The biggest instrument in our angklung player needs a front and a rear pole, identical, so 20 a year. Datum is the axis of the horizontal base tube, 28 mm across, in which they stand.

- The base tube has 7 mm holes right through, and the poles are glued in. The rear one also pins a drive plug.
- Crosspieces are lashed on with rattan at 193 mm (front pole only) and 291 mm up. Their saddles have a 4 mm radius.
- The tallest sounding tube ends 388 mm up. For the traditional outline the poles should rise at least 50 mm past it, and show at least 5 mm below the base tube. The deck is 57 mm below the datum.

The instrument hangs by a third pole between these two, in a clip 273 mm up. It is shaken at its base with up to 4.8 N, 9 times a second.

This is a plain bamboo dowel, sawn to length and varnished. Any notch for the crosspieces would weaken it where it bends; their own saddles locate them sideways instead, and the rattan wound round the pole below and above them holds their height.

The diameter is 6.9 mm, which leaves a 0.1 mm glue gap in the 7 mm holes. The length is 474 mm: the foot goes 22 mm below the datum, 8 mm past the base tube, and the top ends at 452 mm, 64 mm above the tallest sounding tube. The foot stays 35 mm clear of the deck.

For strength, suppose one pole took the whole 4.8 N over the 277 mm between the base tube's top and the upper crosspiece. That is 1,330 N mm on a section modulus of 32 mm³, or 41 MPa. Bamboo bears 100 MPa or more in bending, and three poles share the load.

The part in CadQuery (millimetres):

```python
"""Pole 474; z = 0 is its foot, 22 mm below the base tube's axis."""

import cadquery as cq

POLE_HOLE = 7
GLUE_GAP = 0.1
POLE_D = POLE_HOLE - GLUE_GAP
POLE_L = 474
POLE_STEP = 11


def pole_length(n):
    return POLE_L - n * POLE_STEP


def make_pole(n):
    """The outer poles of instrument n, counted from 0; from n = 1 on, also the middle pole of the one before it."""
    return cq.Workplane("XY").circle(POLE_D / 2).extrude(pole_length(n))


result = make_pole(0)
```
